We need 300,000 handles a year for one half of a pet nail clipper, used indoors and wiped damp; from the blade pivot, with y along the handle, x outward and z = 0 at the blades' sliding face, each holds a steel tang at z −2.3 to 0, centred on x = 10 at y = 29, 14.5 at 59 and 11.8 at 84, and ending at y = 96. At (12, 17.7) a lock lever with a 7 mm hub fills z 0 to 2.0 and swings 80° outward from the jaws, its pin carrying an 8 mm washer and a head that reach 2.4 mm behind the tang, while a 7.5 mm coil spring along x at y = 21.3 needs a seat 6.5 mm from the centre line. A soft grip covers the outer side from y = 24 to 90, takes a 100 N squeeze, and the opposing handle must be stopped on the spring's axis 3.5° past the locked position, all within x = 25 and z = ±7.

The tang carries the bending, so the handle can be PP-GF30, injection moulded round the steel. It is 12 mm thick, with 2° draft from the mid-plane.

The lever's slot is 2.5 mm high and open to the front and outer side. A round corner with 0.2 mm play centres the hub for the pin, and the end wall at y = 20.6 stops the swing. An 8.4 mm well sinks the pin's head 1.3 mm below the rear face.

The spring sits in an 8 mm pocket round a 5.2 mm post. The post ends 21.3 × tan 1.75° = 0.65 mm short of the centre line, so it meets its counterpart at 3.5°. The worst squeeze puts 100 × 90 / 21.3 = 423 N on 18 mm², or 24 MPa.

Under the grip the handle narrows to a spine 7 to 8 mm thick. Mould pins that hold the tang leave five slots on each side, and these key the grip.

CAD program (CadQuery, mm):

```python
"""Right handle."""

from math import cos, radians, sin, tan
import cadquery as cq


def turned(angle, across, along):
    """A point measured across and along a line through the pivot that leans outward by the angle."""
    a = radians(angle)
    return across * cos(a) + along * sin(a), along * cos(a) - across * sin(a)


HALF_T, DRAFT = 6, 2  # half the handles' thickness, and their draft
SHUT = -3.5  # the posts in the spring meet, with the tails apart
BLADE_T = 2.3
JAW_ROOT = (4.1, -15.7, 5)
THROAT = [(2.1, 10, 2), (1.2, 7.6, 2)]
TANG = [(17.3, 19, 3), (14.6, 28, 10), (14.6, 38, 30), (17.2, 59, 40), (14.2, 83, 30), (13.8, 96, 1.8), (10, 96, 1.8),
        (9.4, 85, 30), (11.8, 59, 40), (5.5, 29, 2), (7.6, 26, 2), (7.6, 16, 2)]
PIN_AT = (12, 17.7)
HANDLE = [
    (8, -2, 15.7, 6, 0.5, 3.5), (21, -2, 19.9, 6, 0.5, 3.5), (23.7, -0.6, 20.7, 6, 0.5, 3.5), (27, 1.5, 19.8, 6, 0.8, 4),
    (30, 3, 18.9, 6, 1.5, 4.5), (36, 5, 18.4, 6, 1.8, 5), (43, 6.6, 19.2, 6, 1.8, 5.5), (52, 7.7, 20.8, 6, 1.8, 5.5),
    (61, 8, 21.4, 6, 1.8, 5.5), (70, 7.4, 20.8, 6, 1.8, 5.5), (79, 6, 19.3, 6, 1.8, 5.5), (85, 5.2, 18.2, 6, 2, 5),
    (90, 6, 17.2, 5.7, 2.2, 4.5), (95, 7.8, 16.2, 5.2, 2.4, 3.8), (98.5, 9.3, 15.2, 4.5, 2.2, 2.9),
    (100.8, 10.6, 14.1, 3.2, 1.4, 1.6), (101.8, 11.8, 13, 1.2, 0.5, 0.5)]
SPINE = [  # the handle's core inside the grip
    (22, 8, 17.5, 4, 0.5, 2), (35, 8, 16.5, 4, 0.5, 2), (46, 8, 17.8, 4, 0.5, 2.5), (61, 8, 19.4, 4, 0.5, 2.5),
    (77, 8, 17.7, 3.8, 0.5, 2.5), (92, 8, 15.2, 3.5, 0.5, 2.5)]
KEY_SIZE = (7.2, 2.5)  # slots in the spine, at (x, y, angle), left by the pins that hold the tang in the mould
KEYS = [(13.1, 41.5, 82), (14.3, 51, 84), (14.8, 60.5, 90), (13.7, 70, 101), (12.2, 79.5, 90)]
GATE_AT, GATE_D = (20.7, 56.8), 3  # a boss on the spine, under a rib of the grip
HEAD_ANGLE, HEAD_FRONT = 18, 15
NOSE = [(1.2, 13.5), (1.2, 10), (2.35, 10), turned(HEAD_ANGLE, 1.3, HEAD_FRONT)]
NOSE_SLOPE = [(17.5, 6.5), (12, 4.3), (9.5, 1.8)]  # (along the head, z)
HEAD_INSIDE = (2.2, 32)  # the head's inner face runs from the nose toward this point
SLOT_H, SLOT_END, SLOT_PLAY = 2.5, 20.6, 0.2
MOUTH = (15.2, 12.5)  # the far corner of the notch beside the blade's outer edge
SEAM = [(24, 23.6), (19, 24.3), (14, 27.2), (11.4, 30.5), (10.3, 35), (11, 41), (12, 48), (12.7, 58), (12.2, 67),
        (10.8, 73.5), (9.5, 79.5), (10.9, 84.1), (14, 87.6), (18, 89.7), (24, 90.2)]
SEAM_DRAFT = 0.98  # the seam's size at the parting, as a share of its size outside
SPRING_Y, POCKET_D = 21.3, 8
POCKET_FLOOR, POST_D = 6.5, 5.2
HUB_R = 3.5
HUB_IN, HUB_OUT, HUB_END = PIN_AT[0] - HUB_R, PIN_AT[0] + HUB_R, PIN_AT[1] + HUB_R
SLOT = [(7.5, -40, 1), (25, -40, 1), (25, SLOT_END, 1), (18, SLOT_END, 3), (HUB_OUT, HUB_END + SLOT_PLAY, 3),
        (HUB_IN - SLOT_PLAY, HUB_END + SLOT_PLAY, HUB_R), (HUB_IN - SLOT_PLAY, 15, 2), (7.5, 13, 2)]
LOCK_WASHER = (8, 4.2, 0.3)
WELL_D = LOCK_WASHER[0] + 0.4


def outline(corners, z=0):
    """A closed outline from corners (x, y, radius)."""
    sketch = cq.Workplane("XY", origin=(0, 0, z))
    neighbours = zip(corners[-1:] + corners[:-1], corners, corners[1:] + corners[:1])
    for i, (before, (x, y, radius), after) in enumerate(neighbours):
        corner = cq.Vector(x, y)
        back = (cq.Vector(*before[:2]) - corner).normalized()
        ahead = (cq.Vector(*after[:2]) - corner).normalized()
        half = back.getAngle(ahead) / 2
        start = corner + back * (radius / tan(half))
        middle = corner + (back + ahead).normalized() * (radius / sin(half) - radius)
        end = corner + ahead * (radius / tan(half))
        sketch = sketch.lineTo(start.x, start.y) if i else sketch.moveTo(start.x, start.y)
        sketch = sketch.threePointArc((middle.x, middle.y), (end.x, end.y))
    return sketch.close()


def leaning_plane(angle):
    """A plane along the tool's axis that leans outward by the angle; its x runs along, its y up."""
    return cq.Plane(origin=(0, 0, 0), xDir=(*turned(angle, 0, 1), 0), normal=(*turned(angle, 1, 0), 0))


def cross_section(y, inner, outer, half, inner_r, outer_r):
    """A rounded section across a handle, drafted both ways from the parting."""
    lean = half * tan(radians(DRAFT))
    points = [(inner, 0), (inner + lean, -half), (outer - lean, -half), (outer, 0), (outer - lean, half), (inner + lean, half)]
    face = cq.Face.makeFromWires(cq.Wire.makePolygon([cq.Vector(x, y, z) for x, z in points], close=True))
    for x, radius in ((inner + lean, inner_r), (outer - lean, outer_r)):
        face = face.fillet2D(radius, [v for v in face.Vertices() if abs(v.X - x) + abs(abs(v.Z) - half) < 1e-6])
    return face.outerWire()


def smooth(rows, count):
    """Rows at even steps, on curves that pass through the given rows without overshoot."""
    steps = [cq.Vector(b[0] - a[0], b[2] - a[2], b[3] - a[3]).Length for a, b in zip(rows, rows[1:])]
    rates = [[(q - p) / h for p, q in zip(a, b)] for a, b, h in zip(rows, rows[1:], steps)]
    slopes = [rates[0], *([2 * p * q / (p + q) if p * q > 0 else 0 for p, q in zip(a, b)] for a, b in zip(rates, rates[1:])), rates[-1]]
    for i in range(count):
        s, k = i * sum(steps) / (count - 1), 0
        while k < len(steps) - 1 and s > steps[k]:
            s, k = s - steps[k], k + 1
        t, h = s / steps[k], steps[k]
        yield [a + t * t * (3 - 2 * t) * (b - a) + h * t * (1 - t) * (p - t * (p + q))
               for a, b, p, q in zip(rows[k], rows[k + 1], slopes[k], slopes[k + 1])]


def lofted(rows, count):
    return cq.Workplane(obj=cq.Solid.makeLoft([cross_section(*row) for row in smooth(rows, count)]))


def envelope():
    """The outside of handle and grip together."""
    head = [*NOSE, turned(HEAD_ANGLE, 20, HEAD_FRONT), (30, 110), (HEAD_INSIDE[0], 110), HEAD_INSIDE]
    height = HALF_T + 1
    upper = cq.Workplane("XY").polyline(head).close().extrude(height, taper=DRAFT)
    # the lower half keeps a sharp inside corner behind the nose
    parting = cq.Wire.makePolygon([cq.Vector(*p) for p in head], close=True)
    bottom = parting.offset2D(-height * tan(radians(DRAFT)), "intersection")[0].moved(cq.Location((0, 0, -height)))
    lower = cq.Workplane(obj=cq.Solid.makeLoft([parting, bottom], True))

    slope = (
        cq.Workplane(leaning_plane(HEAD_ANGLE))
        .moveTo(*NOSE_SLOPE[0])
        .threePointArc(NOSE_SLOPE[1], NOSE_SLOPE[2])
        .lineTo(0, NOSE_SLOPE[-1][1])
        .lineTo(0, NOSE_SLOPE[0][1])
        .close()
        .extrude(20, both=True)
    )
    return lofted(HANDLE, 44).intersect(upper.union(lower)).cut(slope).cut(slope.mirror("XY"))


def seam(share, z):
    """The seam's closed outline at a height, scaled about the middle of its straight side."""
    middle = (cq.Vector(*SEAM[0]) + cq.Vector(*SEAM[-1])) * 0.5
    points = [middle + (cq.Vector(*p) - middle) * share + cq.Vector(0, 0, z) for p in SEAM]
    return cq.Wire.assembleEdges([cq.Edge.makeSpline(points), cq.Edge.makeLine(points[-1], points[0])])


def grip_room():
    """All that lies outside the seam and round the spine; the grip keys into the spine's slots."""
    room = cq.Workplane(obj=cq.Solid.makeLoft([seam(1, -HALF_T - 1), seam(SEAM_DRAFT, 0), seam(1, HALF_T + 1)], True))
    gate = cq.Solid.makeCone(GATE_D / 2, GATE_D, GATE_D, cq.Vector(*GATE_AT, 0), cq.Vector(-1, 0, 0))
    room = room.cut(lofted(SPINE, 15)).cut(cq.Workplane(obj=gate))
    depth = HALF_T - 1
    wide = [size + 2 * depth * tan(radians(1)) for size in KEY_SIZE]
    for x, y, angle in KEYS:
        key = (
            cq.Workplane("XY", origin=(x, y, -depth))
            .slot2D(*wide, angle)
            .workplane(offset=depth)
            .slot2D(*KEY_SIZE, angle)
            .workplane(offset=depth)
            .slot2D(*wide, angle)
            .loft(ruled=True)
        )
        room = room.union(key)
    return room


def mouth():
    """The notch that the mould's locator leaves beside the blade's edge, run on toward the jaw."""
    return cq.Workplane("XY").box(3, 55, BLADE_T, centered=False).translate((MOUTH[0] - 3, MOUTH[1] - 55, -BLADE_T))


def lock_slot():
    """Open to the front and the outer side; its round corner centres the lever's hub for the pin."""
    return outline(SLOT, -SLOT_PLAY / 2).extrude(SLOT_H + SLOT_PLAY / 2)


def from_floor(diameter, draft):
    """A round on the spring's axis, from the pocket's floor to the middle of the tool."""
    return cq.Workplane(obj=cq.Solid.makeCone(
        diameter / 2, diameter / 2 + POCKET_FLOOR * tan(radians(draft)), POCKET_FLOOR,
        cq.Vector(POCKET_FLOOR, SPRING_Y, 0), cq.Vector(-1, 0, 0)))


def pocket():
    return from_floor(POCKET_D, DRAFT)


def post():
    """Guides the spring, and lies flat on the other handle's post when the tool is shut"""
    own_side = cq.Workplane(leaning_plane(-SHUT / 2)).rect(80, 40).extrude(20)
    return from_floor(POST_D, -DRAFT).intersect(own_side)


def handle(insert):
    return envelope().cut(grip_room()).cut(insert).cut(mouth()).cut(pocket()).union(post())


tang = outline([JAW_ROOT, *TANG, *THROAT]).extrude(-BLADE_T)

# the pin's head lies in a well in the rear face
well = cq.Workplane(obj=cq.Solid.makeCone(
    WELL_D / 2, WELL_D / 2 + 0.1, HALF_T, cq.Vector(*PIN_AT, -BLADE_T), cq.Vector(0, 0, -1)))

result = handle(tang).cut(lock_slot()).cut(well)
```
